- Keeps a small brushed motor seated in its gearbox collar on a robot car, and anchors the motor's two leads.
- Datum: motor axis, x = 0 at the motor's front face, x toward its rear; mm.
- Motor's rear face at x 25, with a round boss 9.6 across and 2.3 long.
- Two solder tags at x 22 stand out to 9.2 from the axis, on the side away from the wheel, with 10 between them.
- Collar ends at x 11; its two flat faces lie 8.7 either side of the axis. Each has a hook 5 wide and 1.2 high, with its steep face at x 4.5 and a ramp toward the motor's rear.
- A cable tie 2.5 wide goes round one side at x 16, with the leads.
- Pull on the leads: 10 N.
- The wheel begins 13 from the axis on one side.
- On the other side, the gearbox's aluminium mounting block reaches back to x 2, from 9.4 to 14.4 off the axis.
- It goes on by hand and comes off for service. 40,000 a year.

It has to spread over two hooks by hand and then stay tight, so it is moulded in TPU: a ring on the motor's rear boss and two legs, all 1 mm thick.

Each leg opens by 1.1 mm to pass its hook, which then stands in a window 5.4 mm wide. The window's edge lies at x 4.8 when relaxed, 0.3 mm behind the hook's face. Fitted, the leg stretches about 1.5% over its 20 mm, which takes up play and presses the motor home.

The legs widen from 8.4 mm at the ring to 10.6 mm at the tip, to leave material beside the windows. There, the leg with the tie has some 4.6 mm² and carries the 10 N at 2.2 MPa. Near the ring the legs are narrow, so that one passes between the solder tags with 0.6 mm to spare on each side.

The ring is 15 mm across with a 10 mm hole, so the boss centres it. Both legs are alike, so it fits either way round. The mould has a core between the legs and two slides for the windows.

Both legs end at x 2.7, which leaves 2.1 mm from tip to window. Beside the mounting block this end has to drop into the 2.5 mm between block and hook, and clears the block by 0.4 mm. A leg that ended at x 2.2 would have 2.6 mm there, 0.1 mm too long.

CAD program (FreeCAD, mm):

```python
"""Motor strap. Unstretched, on the motor's axis, with x = 25 at the motor's front face, so 25 more than in the brief: a ring on the motor's end cap and two legs that hook on the collar."""

import FreeCAD as App
import Part
from FreeCAD import Vector

MARK_DEPTH = 0.1  # of the round marks on mouldings
CASE_FACE = 25
COLLAR_HALF_W = 8.7
HOOK_X = 29.5
HOOK_L = 3.5
HOOK_W = 5
MOTOR_L = 25
TAIL_D = 9.6
STRAP_T, STRAP_W, STRAP_RING_D, STRAP_TIP, STRAP_TIP_W = 1, 8.4, 15, 27.7, 10.6  # fitted, the tip clears the mounting block, which ends at x = 27
STRAP_STRETCH = 0.3
STRAP_MARKS = ((6.2, 0, 1.5), (0, 6.9, 3.2))  # y, z and diameter of each pair
X_DIR = Vector(1, 0, 0)


def slab(x0, x1, y0, y1, z0, z1):
    return Part.makeBox(x1 - x0, y1 - y0, z1 - z0, Vector(x0, y0, z0))


def prism(points, direction):
    return Part.Face(Part.makePolygon(points + points[:1])).extrude(direction)


def cross_edges(shape, x):
    """The edges along y at this x."""
    return [e for e in shape.Edges if abs(e.CenterOfMass.x - x) < 0.01 and abs(e.CenterOfMass.y) < 0.01]


back, lean = CASE_FACE + MOTOR_L, 0.25
inside = [(STRAP_TIP, COLLAR_HALF_W + 0.1), (back, COLLAR_HALF_W + 0.1 - lean)]
outside = [(STRAP_TIP, inside[0][1] + STRAP_T), (back + STRAP_T, inside[1][1] + STRAP_T)]

blank = prism([
    Vector(STRAP_TIP, -STRAP_TIP_W / 2, -11),
    Vector(back + STRAP_T, -STRAP_W / 2, -11),
    Vector(back + STRAP_T, STRAP_W / 2, -11),
    Vector(STRAP_TIP, STRAP_TIP_W / 2, -11),
], Vector(0, 0, 22))
ring = Part.makeCylinder(STRAP_RING_D / 2, STRAP_T + 1, Vector(back - 1, 0, 0), X_DIR)
blank = blank.fuse(ring).removeSplitter()

side = [(x, -z) for x, z in outside] + outside[::-1] + inside + [(x, -z) for x, z in inside[::-1]]
strap = prism([Vector(x, -STRAP_RING_D, z) for x, z in side], Vector(0, 2 * STRAP_RING_D, 0))
strap = strap.makeFillet(2 + STRAP_T, cross_edges(strap, back + STRAP_T))
strap = strap.makeFillet(2, cross_edges(strap, back))
strap = strap.common(blank).removeSplitter()

cuts = [
    Part.makeCylinder(TAIL_D / 2 + 0.2, 4, Vector(back - 2, 0, 0), X_DIR),
    slab(HOOK_X + STRAP_STRETCH, HOOK_X + HOOK_L + 1, -HOOK_W / 2 - 0.2, HOOK_W / 2 + 0.2, -11, 11),
]
for y, z, d in STRAP_MARKS:
    for sign in (1, -1):
        cuts.append(Part.makeCylinder(d / 2, 1, Vector(back + STRAP_T - MARK_DEPTH, sign * y, sign * z), X_DIR))
for tool in cuts:
    strap = strap.cut(tool)

result = strap.removeSplitter()
Part.show(result)
```
